Three AAA cells power a toy's remote, and children must not reach them without a tool or lose what holds the door. Design that door; 200,000 are needed a year.

Measure from the middle of the opening, at the remote's outer face. The opening is 39.8 x 64.8 mm with corners of about 3.4 mm, and has a ledge 2.6 mm in. The cells are 10.3 mm across and lie lengthwise at x 0 and ±11, their axes 7.2 mm in. Their contacts stand in slots at y ±25, open toward the door, and must not slip out. At y −32 the remote's skin, 1.4 mm thick, has two windows behind it at x ±9, each 6.8 mm wide. At y 28.8 there is an M2 thread, 3.1 mm in, with a recess in front of it for a 4.3 x 0.5 mm washer. The outside should be flat.

Toy rules ask for a tool, and one screw is enough if the other end hooks in. So this ABS moulding has two tabs at one end and a screw hole at the other. The tabs are 6 mm wide and 1 mm thick, and stick out 2 mm, passing over the remote's skin with 0.15 mm to spare.

An M2 x 5 screw sits in a 4.4 mm recess, 1.6 mm deep, so its head is flush, with 1 mm of plastic under it. The hole is 2.3 mm. A washer that grips the thread inside cannot pass it, and the loosened screw stays on the door.

The plate is 39 x 64 x 2.6 mm, which leaves about 0.4 mm all round. Its middle is thinned to 1.4 mm to save material and to clear the cells. The full-thickness rim begins at y ±23.5 and so closes the contacts' slots. Two cross ribs at y ±13 are hollowed to the cells' curve and cradle them.

The model, in build123d:

```python
"""Cell door."""

import math
from build123d import *

DRAFT = 1
STATOR_Z = 3.4
MOUNT_R = 6
MOUNT_M = 1.6
BASE_H = 1.8
TUBE_D = 5.2
TUBE_H = 7
BEARING_D, BEARING_H, BEARING_ZS = 4, 2, (0.8, 5)
REMOTE_WALL = 1.4
BAY = (34, 50)
DOOR = (39, 64, 2.6)
DOOR_SCREW_Y = 28.8
DOOR_TABS = (-9, 9)
DOOR_TAB = (6, 2)
DOOR_TAB_Z = REMOTE_WALL + 0.15
DOOR_SINK = 1.6
AAA_D = 10.3
AAA_PITCH = 11
AAA_Z = 7.2


def tan(degrees):
    return math.tan(math.radians(degrees))


def polar(radius, degrees):
    return Vector(radius * math.cos(math.radians(degrees)), radius * math.sin(math.radians(degrees)))


def belt(circles):
    """An outline stretched anticlockwise round circles (x, y, radius); a negative radius is a hollow."""
    return lambda grow: [(Vector(x, y), r + grow) for x, y, r in circles]


def rounded(corners):
    """An outline through corners (x, y, radius)."""
    if sum(a[0] * b[1] - b[0] * a[1] for a, b in zip(corners, corners[1:] + corners[:1])) < 0:
        corners = corners[::-1]
    points = [Vector(x, y) for x, y, _ in corners]

    def circles(grow):
        out = []
        for k, (point, corner) in enumerate(zip(points, corners)):
            a, b = (point - points[k - 1]).normalized(), (points[(k + 1) % len(points)] - point).normalized()
            mitre, way = Vector(a.Y + b.Y, -a.X - b.X) / (1 + a.dot(b)), math.copysign(1, a.cross(b).Z)
            radius = way * max(corner[2] + way * grow, 0.2) if corner[2] else 0
            out.append((point + mitre * (grow - radius), radius))
        return out

    return circles


def oblong(x0, x1, y0, y1, radius=0):
    return rounded([(x0, y0, radius), (x1, y0, radius), (x1, y1, radius), (x0, y1, radius)])


def centred(width, length, radius=0):
    return oblong(-width / 2, width / 2, -length / 2, length / 2, radius)


def normals(circles):
    """The outward direction, in degrees, of the tangent that leaves each circle."""
    pairs = zip(circles, circles[1:] + circles[:1])
    return [math.degrees(math.atan2((b - a).Y, (b - a).X) - math.acos((r - s) / (b - a).length)) for (a, r), (b, s) in pairs]


def section(outline, z, grow=0):
    """The outline as a face at height z, grown all round."""
    circles, edges, up = outline(grow), [], Vector(0, 0, z)
    ways = normals(circles)
    for k, (centre, radius) in enumerate(circles):
        come, go, (following, its_radius) = ways[k - 1], ways[k], circles[(k + 1) % len(circles)]
        if radius:
            turn = (go - come) % 360 if radius > 0 else -((come - go) % 360)
            edges.append(Edge.make_three_point_arc(*[centre + polar(radius, come + turn * f) + up for f in (0, 0.5, 1)]))
        edges.append(Edge.make_line(centre + polar(radius, go) + up, following + polar(its_radius, go) + up))
    return Face(Wire(edges))


class Tapered(BasePartObject):
    """A ruled loft of one outline through levels (z, grow)."""

    def __init__(self, outline, *levels, mode=Mode.ADD):
        super().__init__(Solid.make_loft([section(outline, z, grow).outer_wire() for z, grow in sorted(levels)], ruled=True), mode=mode)


class Drafted(Tapered):
    """An outline drawn out from z0 to z1, narrowing by the draft."""

    def __init__(self, outline, z0, z1, draft=DRAFT, grow=0, mode=Mode.ADD):
        super().__init__(outline, (z0, grow), (z1, grow - abs(z1 - z0) * tan(draft)), mode=mode)


class Pin(BasePartObject):
    """A round boss or core pin, d across at z0, narrowing by the draft toward z1."""

    def __init__(self, d, z0, z1, draft=DRAFT, mode=Mode.ADD):
        base, height = Plane((0, 0, z0), x_dir=(1, 0, 0), z_dir=(0, 0, z1 - z0)), abs(z1 - z0)
        super().__init__(Solid.make_cone(d / 2, d / 2 - height * tan(draft), height, base) if draft else Solid.make_cylinder(d / 2, height, base), mode=mode)


CUT = Mode.SUBTRACT
ALONG_Y = Rot(-90, 0, 0)


def make_motor_base():
    lobes = [circle for way in (90, 210, 330) for circle in ((*tuple(polar(MOUNT_R, way))[:2], 1.6), (*tuple(polar(9.4, way + 60))[:2], -6))]
    with BuildPart() as base:
        extrude(section(belt(lobes), 0), amount=BASE_H, dir=(0, 0, 1))
        Pin(TUBE_D, 0, TUBE_H, 0)
        Pin(TUBE_D + 1, 0, STATOR_Z, 0)
        Pin(BEARING_D - 0.8, 0, TUBE_H, 0, mode=CUT)
        Pin(BEARING_D, 0, BEARING_ZS[0] + BEARING_H, 0, mode=CUT)
        Pin(BEARING_D, BEARING_ZS[1], TUBE_H, 0, mode=CUT)
        with PolarLocations(MOUNT_R, 3, 90):
            Pin(MOUNT_M, 0, BASE_H, 0, mode=CUT)
    return base.part


base = make_motor_base()

with BuildPart() as door:
    Drafted(centred(*DOOR[:2], 3), 0, DOOR[2])
    Drafted(centred(DOOR[0] - 3, BAY[1] - 3, 1.5), DOOR[2], REMOTE_WALL, mode=CUT)  # its rim shuts the contacts' slots
    with GridLocations(0, 26, 1, 2):  # ribs with a cradle for each cell
        Drafted(centred(BAY[0] - 1.5, 1.2), REMOTE_WALL, DOOR[2])
    with Locations(*[Pos(k * AAA_PITCH, 0, AAA_Z) * ALONG_Y for k in (-1, 0, 1)]):
        Pin(AAA_D, -20, 20, 0, mode=CUT)
    with Locations(*[(x, -DOOR[1] / 2) for x in DOOR_TABS]):
        Drafted(oblong(-DOOR_TAB[0] / 2, DOOR_TAB[0] / 2, -DOOR_TAB[1], 1, 0.5), DOOR_TAB_Z, DOOR[2] - 0.05)
        Drafted(oblong(-DOOR_TAB[0] / 2, DOOR_TAB[0] / 2, -0.06, 1), DOOR_TAB_Z, 0)
    with Locations((0, DOOR_SCREW_Y)):
        Pin(4.4, 0, DOOR_SINK, mode=CUT)
        Pin(2.3, 0, DOOR[2], 0, mode=CUT)

result = door.part
```
